Design the underside cover for a household robot's upper arm, 600 a year. One piece fits both arms.

The origin is on the shoulder's axis at the height of the beam's flat underside; the elbow's axis is at x −263. The beam is 44 wide, and you may fix the cover to it. At the shoulder, a flange 68 across has screw heads down to z −15.7, and a fixed collar of 31 passes through your floor. At the elbow, a housing 52 across comes down, and the turning forearm begins at z −43.3.

The top cover meets you at z 11, where the link is 59 wide and the shoulder 74 across. It also wraps the elbow's rear, as far as 5 ahead of the axis at z −16; its edge there leans 3° toward the shoulder as it rises. Gaps between covers are 0.6. The cover carries no load but knocks, and it is seen from the side.

A thin, visible, symmetrical shell made 600 times a year is a case for a two-part mould: ABS, 2 mm thick, painted. It narrows downward from the joint with the top cover, by 0.6° outside and 1° inside, so both mould halves pull straight.

The link's underside is at z −3. The shoulder's drum goes down to −18, which puts its floor's inner face just under the flange's screw heads. A 33 hole lets the collar through with 1 all round. At the elbow the shell reaches down to −42.7 round the front of the housing, and a radius of 7 blends it into the link. Left solid, that blend would hold a ball of 4.8, against a wall of 2, and sink visibly as it cools. So the inside follows the blend 2.3 behind its face, with a sleeve 11 across left round each of the two screws there, which keeps 2.1 of wall round their heads.

Three countersunk M3 screws hold it to the beam, one in the middle and two near the elbow. Short bosses fill the gap to the beam, so tightening doesn't bend the skin.

Five ribs on each flank, 1 thick at the tip, rise 3 past the seam and locate the top cover without visible screws.

The part in CadQuery (millimetres):

```python
"""Upper bottom cover, about the shoulder's axis. Heights are counted from the floor: the beam's underside, the brief's z 0, lies at 259."""

import math
import cadquery as cq

SEAM = 0.6  # gap between two covers
WALL = 2.0  # covers of head, arms and gripper
RIB_T = 1  # at its tip
DRAFT, LEAST_DRAFT, SHUT_OFF = 1, 0.6, 3  # of moulded walls; of those that must look parallel; of edges where steel shuts on steel
UPPER_L = 263
LINK_R = 29.5  # half the links' width
UPPER_Z, UPPER_TOP_R, UPPER_BOTTOM_R, UPPER_SEAM_Z = (256, 293), 10, 4, 270
KNUCKLE_Z, KNUCKLE_SEAM = 216, 5  # the elbow's parting; the upright seam stands this far before the axis
DRUM_R, DRUM_Z = 37, (241, 326)  # the shoulder's cylinder
DRUM_BLEND, KNUCKLE_BLEND = 6, 7  # the links flow into it, and into the elbow's knuckle
CLEAR = {2: 2.4, 2.5: 2.9, 3: 3.4, 4: 4.5, 5: 5.5}
COUNTERSINK_D = 6.8  # for ISO 10642 M3
COLLAR_D = 31
BEAM_Z = (259, 283)
BEAM_FEET = [(-132, 0), (-230.5, -8), (-230.5, 8)]
UPPER_RIBS = range(-220, -50, 40)
FAR = 600


def polygon(corners):
    """An outline through corners (x, y) or (x, y, radius)."""
    points = [c[:2] for c in corners]
    outline = cq.Sketch().polygon(points + points[:1])
    for c in corners:
        if len(c) > 2 and c[2] > 0:
            corner = cq.selectors.NearestToPointSelector((c[0], c[1], 0))
            outline = outline.reset().vertices(corner).fillet(c[2])
    return outline.reset()


def turned(profile):
    """A round body about z from its half section: corners (diameter, z) or (diameter, z, radius)."""
    outline = polygon([(c[0] / 2, *c[1:]) for c in profile])
    return cq.Workplane("XZ").placeSketch(outline).revolve(360, (0, 0, 0), (0, 1, 0))


def slope(degrees):
    return math.tan(math.radians(degrees))


def copies(body, places):
    """The same body at each place (x, y)."""
    shape = body.val()
    return cq.Workplane("XY").pushPoints(places).eachpoint(lambda loc: shape.moved(loc))


def upper_skin(wall=0):
    """About the shoulder's axis; the elbow lies at -x. It narrows downward for the bottom cover."""

    def lean(r, z):
        return r - wall + (z - UPPER_SEAM_Z) * slope(DRAFT if wall else LEAST_DRAFT)

    low, high, foot = UPPER_Z[0] + wall, UPPER_Z[1] - wall, KNUCKLE_Z + SEAM / 2 - wall
    half = [(lean(LINK_R, low), low, UPPER_BOTTOM_R - wall / 2), (lean(LINK_R, high), high, UPPER_TOP_R - wall)]
    link = (
        cq.Workplane("YZ", origin=(-UPPER_L, 0, 0))
        .placeSketch(polygon(half + [(-y, z, r) for y, z, r in half[::-1]]))
        .extrude(UPPER_L)
    )
    knuckle = turned([
        (0, foot),
        (2 * lean(LINK_R, foot), foot),
        (2 * lean(LINK_R, high), high, UPPER_TOP_R - wall),
        (0, high),
    ]).translate((-UPPER_L, 0, 0))
    low, high = DRUM_Z[0] + wall, DRUM_Z[1] - wall
    drum = turned([(0, low), *[(2 * lean(DRUM_R, z), z, 3 - wall) for z in (low, high)], (0, high)])
    # the edges where the link meets the drum
    meeting = cq.selectors.BoxSelector((-DRUM_R - 1, -DRUM_R, UPPER_Z[0] - 1), (-1, DRUM_R, UPPER_Z[1] + 1))
    return link.union(knuckle).union(drum).edges(meeting).fillet(DRUM_BLEND)


def knuckle_blend(edge_r, wall=0):
    """A crescent from the knuckle to the link's flat underside; it runs out before the link's round edges. With a wall, it gives the room behind."""
    flat = LINK_R - edge_r
    neck = flat - KNUCKLE_BLEND - 0.1
    return (
        turned([
            (0, -1 - wall),
            (2 * flat - 0.1, -1 - wall),
            (2 * flat - 0.1, -wall),
            (2 * (neck - wall), -wall, KNUCKLE_BLEND + wall),
            (2 * (neck - wall), KNUCKLE_BLEND + 0.1),
            (0, KNUCKLE_BLEND + 0.1),
        ])
        .rotate((0, 0, 0), (1, 0, 0), 180)
        .translate((-UPPER_L + edge_r + KNUCKLE_BLEND, 0, UPPER_Z[0]))
    )


def upper_side(gap):
    """What belongs to the upper link's top cover."""

    def x(z):
        return -UPPER_L + KNUCKLE_SEAM - gap + (z - (KNUCKLE_Z + UPPER_SEAM_Z) / 2) * slope(SHUT_OFF)

    outline = polygon([
        (-FAR, 0),
        (x(0), 0),
        (x(UPPER_SEAM_Z), UPPER_SEAM_Z + gap, 3 + gap),
        (FAR, UPPER_SEAM_Z + gap),
        (FAR, FAR),
        (-FAR, FAR),
    ])
    return cq.Workplane("XZ", origin=(0, FAR, 0)).placeSketch(outline).extrude(2 * FAR)


def seam_ribs(places, underside, seam, skin):
    """Ribs in a link's bottom cover; their horns locate the top cover."""
    inside = LINK_R - WALL
    profile = [(inside - 4.5, underside), (LINK_R, underside), (LINK_R, seam - 1), (inside - 0.2, seam - 1), (inside - 0.3, seam + 1.5), (inside - 1, seam + 3), (inside - 3, seam + 3)]
    tip = RIB_T / 2
    root = tip + (seam + 3 - underside) * slope(LEAST_DRAFT)
    ribs = cq.Workplane("XZ")
    for x in places:
        ribs = ribs.polyline([(x - root, underside), (x + root, underside), (x + tip, seam + 3), (x - tip, seam + 3)]).close()
    horns = cq.Workplane("YZ", origin=(-FAR, 0, 0)).polyline(profile).close().extrude(2 * FAR)
    ribs = ribs.extrude(-FAR).intersect(horns).intersect(skin)
    return ribs.union(ribs.mirror("XZ"))


def make_upper_bottom():
    bottom = UPPER_Z[0]

    # keeps the blend from sinking; a sleeve stays round each screw there
    top = BEAM_Z[0] + 1
    sleeve = turned([(0, bottom - 10), (11 + 2 * (top - bottom + 10) * slope(DRAFT), bottom - 10), (11, top), (0, top)])
    hollow = knuckle_blend(UPPER_BOTTOM_R + 0.5, WALL + 0.3).cut(copies(sleeve, BEAM_FEET[1:]))

    collar = cq.Workplane("XY").circle((COLLAR_D + 2) / 2).extrude(DRUM_Z[0] + 5)
    bosses = (
        cq.Workplane("XY", origin=(0, 0, bottom + 1))
        .pushPoints(BEAM_FEET)
        .circle(7.6 / 2)
        .extrude(BEAM_Z[0] - bottom - 1)
    )
    # seats of M3 countersunk screws (ISO 10642), with a drafted way in from below
    seat = turned([
        (0, bottom - 10),
        (COUNTERSINK_D + 2 * 10 * slope(DRAFT), bottom - 10),
        (COUNTERSINK_D, bottom),
        (CLEAR[3], bottom + 1.7),
        (CLEAR[3], bottom + 4),
        (0, bottom + 4),
    ])

    return (
        upper_skin()
        .union(knuckle_blend(UPPER_BOTTOM_R + 0.5))
        .cut(upper_skin(WALL))
        .cut(hollow)
        .cut(upper_side(-SEAM / 2))
        .union(seam_ribs(UPPER_RIBS, bottom, UPPER_SEAM_Z, upper_skin(WALL / 2)))
        .cut(collar)
        .union(bosses)
        .cut(copies(seat, BEAM_FEET))
    )


result = make_upper_bottom()
```
